- Job: carry sixteen magnets round a motor shaft and pass their torque to it.
- Datum: the rear face, z0; millimetres.
- Shaft: Ø61.98, with a key 3 wide that stands out to r32.2; 14.5 of straight key lies in this part.
- Clamped axially between a sensor hub, Ø67, at z0 and a bearing's inner ring, Ø71.6, at z18.
- Magnets: 19° arcs, inner radius 40.2, 3 thick, z1.5–15.5, bonded. The first is centred on the key; the rest follow every 22.5°. Their position sets the drive's commutation.
- A still ring with an Ø80 bore starts at z16.5; the stator's bore is Ø88.
- 6 N m peak, 3,000 rpm, about 90 °C.
- Quantity: 300 a year.

The magnets need iron behind them, so the yoke is mild steel. It is turned with bore and magnet seat in one chucking, then nickel-plated against condensate. The seat is 80.34 mm, which leaves 0.03 mm for glue and 9.2 mm of steel down to the bore.

An 84 mm lip, 1.5 mm thick, sets the magnets' height. Sixteen pegs set their angle. Each peg is 2.3 mm wide in a gap of about 2.5 mm, and stands only at the front 2.5 mm of the seat. The pegs are milled from a collar, clocked to the broached keyway, so no bonding jig decides the commutation. Round reliefs beside them clear the magnets' corners.

In front of the magnets the yoke narrows to 70 mm. It passes through the still ring there and presses only on the bearing's inner ring. At 6 N m the key's flank sees 194 N on 17 mm², or 11 MPa.

CAD program (build123d, mm):

```python
"""Rotor yoke."""

from build123d import *

EDGE, LEAD_IN = 0.3, 0.5
GLUE = 0.06
SHAFT_SHOULDER_D = 70
FRONT_BEARING_Z = 43
STATOR_BORE = 88
POLES, AIR_GAP, BAND_T = 16, 0.5, 0.3
MAGNET_T = 3
MAGNET_L = 14
MAGNET_Z = 26.5
MAGNET_R = STATOR_BORE / 2 - AIR_GAP - BAND_T
HUB_BORE = 62  # of the yoke and the sensor hub
YOKE_D, YOKE_LIP_D, YOKE_Z = 2 * (MAGNET_R - MAGNET_T) - GLUE, 84, 25
PEG_D, PEG_W, PEG_L, PEG_RELIEF_D = 82.8, 2.3, 2.5, 2.4  # pegs between the magnets
KEY_W = 3
KEYWAY = 1.4
BOTTOM = (Align.CENTER, Align.CENTER, Align.MIN)


def half_section(corners):
    """The section of a turned piece through corners (r, z) or (r, z, chamfer)."""
    with BuildSketch(Plane.XZ) as section:
        Polygon(*[corner[:2] for corner in corners], align=None)
        for r, z, *edge in corners:
            if edge:
                chamfer(section.vertices().sort_by_distance((r, z, 0))[0], edge[0])
    return section.sketch


KEYWAY_R = HUB_BORE / 2 + KEYWAY
YOKE_L, YOKE_LIP = FRONT_BEARING_Z - YOKE_Z, MAGNET_Z - YOKE_Z
YOKE_FACE_Z = YOKE_LIP + MAGNET_L
PEG_Z, PEG_RELIEF_Y = YOKE_FACE_Z - PEG_L, (PEG_W + PEG_RELIEF_D) / 2
YOKE_OUTSIDE = [(SHAFT_SHOULDER_D / 2, YOKE_L, EDGE), (SHAFT_SHOULDER_D / 2, YOKE_FACE_Z), (YOKE_D / 2, YOKE_FACE_Z),
                (YOKE_D / 2, YOKE_LIP), (YOKE_LIP_D / 2, YOKE_LIP), (YOKE_LIP_D / 2, 0, EDGE)]

with BuildPart() as yoke:
    revolve(half_section(YOKE_OUTSIDE + [(HUB_BORE / 2, 0, LEAD_IN), (HUB_BORE / 2, YOKE_L, LEAD_IN)]), Axis.Z)
    with BuildSketch(Plane.XY.offset(PEG_Z)):
        with PolarLocations(YOKE_D / 2, POLES, 180 / POLES):
            Rectangle(PEG_D - YOKE_D, PEG_W)
    extrude(amount=PEG_L)
    with Locations((0, 0, PEG_Z)), PolarLocations(YOKE_D / 2, POLES, 180 / POLES), Locations((0, -PEG_RELIEF_Y), (0, PEG_RELIEF_Y)):  # room for the magnets' corners
        Cylinder(PEG_RELIEF_D / 2, PEG_L, align=BOTTOM, mode=Mode.SUBTRACT)
    Box(KEYWAY_R, KEY_W, YOKE_L, align=(Align.MIN, Align.CENTER, Align.MIN), mode=Mode.SUBTRACT)

result = yoke.part
```
